A gantry carriage hangs on rollers beside a bridge. If a roller fails, this part must catch that corner, about 2 kN, on the upper edge of a rail seat. Measured inward from the hanger's inner face, the seat's edge lies from 33 to 45 mm, where the bridge's wall begins. Below that edge, between 11 and 47 mm down, the rail comes to within 17 mm of the hanger. The bridge's underside is 79 mm below the edge. The hanger is a slotted profile, 120 wide, with three upright 8 mm slots, one in its middle and one 40 mm either side. The carriage flexes, and the part must not touch in normal running. Sixteen a year.

Only 17 mm is free between rail and hanger, so the part is flat there: a bent angle of 6 mm S235, 116 mm wide. Its nose reaches 41 mm in, overlaps the seat's edge by 8 mm and stays 4 mm off the bridge's wall.

Under 2 kN the corner bends with 2 kN x 34 mm = 68 N m. On 116 x 6 mm that is 98 N/mm², well below yield. That is the load at rest. The corner first falls 3 mm, and its 2 kN x 3 mm = 6 J land on a stiff hook, so if the screws don't slip, the blow can pass the 4.8 kN at which the bend yields. The nose then bends up by 1 to 2 mm and still holds. A hook that has caught a corner must be replaced.

The other leg runs 115 mm down the hanger. Its two M8 holes lie 97 mm below the nose's top, which puts the screws just under the bridge, where a key reaches them and the heads miss the rail. The upright slots let the nose be set 3 mm above the edge. In a catch the screws hold by friction, so their torque matters: 20 N m. Each then clamps with about 12.5 kN, and at a friction of 0.15 the two hold 3.75 kN, against 2 kN at rest. That is less than the 4.8 kN at which the bend yields, so at this friction the blow doesn't bend the nose but slides the hook up the slots by 6 J / 1.75 kN = 3.4 mm, and the corner sinks by as much more. If the screws grip better, the nose bends instead. Laser cut, bent, zinc plated.

CAD program (build123d, mm):

```python
"""Drop hook. x runs down the hanger from the nose's top, z inward from the hanger's inner face."""

from types import SimpleNamespace as Sizes
from build123d import *

CLEAR = {3: 3.4, 4: 4.5, 5: 5.5, 6: 6.6, 8: 9, 10: 11, 12: 12.5, 16: 17.5}  # clearance holes
BEND_R = {1.5: 2, 3: 4, 5: 6, 6: 8, 8: 10}  # inside radius by thickness


def grid(xs, ys):
    return [(x, y) for x in xs for y in ys]


def row(middle, pitch, count):
    return [middle + (k - (count - 1) / 2) * pitch for k in range(count)]


CELL = 40
THREE_SLOTS = row(0, CELL, 3)
HOOK = Sizes(t=6, foot=115, high=41, y0=-58, y1=58, holes=grid([97], THREE_SLOTS[::2]), screw=8, gap=3)  # set in the hanger's slots, over the rail seat's milled edge
Y = Vector(0, 1, 0)
Z = Vector(0, 0, 1)
DOWN = (Align.CENTER, Align.CENTER, Align.MAX)
CUT = Mode.SUBTRACT


def frame(origin, x_dir=None, z_dir=Z):
    return Location(Plane(origin=origin, x_dir=x_dir, z_dir=z_dir))


def holes(points, d, depth, out=Z, sink=0):
    """Holes into the face that looks along out; sink: the diameter of a 90 degree countersink."""
    with Locations(*[frame(p, None, out) for p in points]):
        Cylinder(d / 2, depth, align=DOWN, mode=CUT)
        if sink:
            Cone(0, sink / 2, sink / 2, align=DOWN, mode=CUT)


def at_z(points, z):
    return [(x, y, z) for x, y in points]


def outline(points, mode=Mode.ADD):
    turning = sum(a[0] * b[1] - b[0] * a[1] for a, b in zip(points, points[1:] + points[:1]))
    Polygon(*(points if turning > 0 else points[::-1]), align=None, mode=mode)


def bent_section(width, left, right, t):
    """Sheet that lies on z = 0 from x = 0 to width, with a leg bent up at the left, and one at the right if that has a height."""
    r, past = BEND_R[t], 0 if right else 4 * BEND_R[t]
    top = max(left, right) + 4 * r
    with BuildSketch(Plane.XZ) as section:
        RectangleRounded(width + past, top, r + t, align=Align.MIN)
        with Locations((t, t)):
            RectangleRounded(width + past - 2 * t, top - 2 * t, r, align=Align.MIN, mode=CUT)
        outline([(-1, left), (width / 2, left), (width / 2 + 1, right or left), (width, right or left), (width, -1), (-1, -1)], Mode.INTERSECT)
    return section.sketch


def angle(s):
    """A bent angle: its foot, with the fixing holes, runs along x, its leg rises along z."""
    extrude(Pos(0, s.y0) * bent_section(s.foot, s.high, 0, s.t), s.y1 - s.y0, dir=Y)
    holes(at_z(s.holes, s.t), CLEAR[s.screw], s.t)


with BuildPart() as hook:
    angle(HOOK)

result = hook.part
```
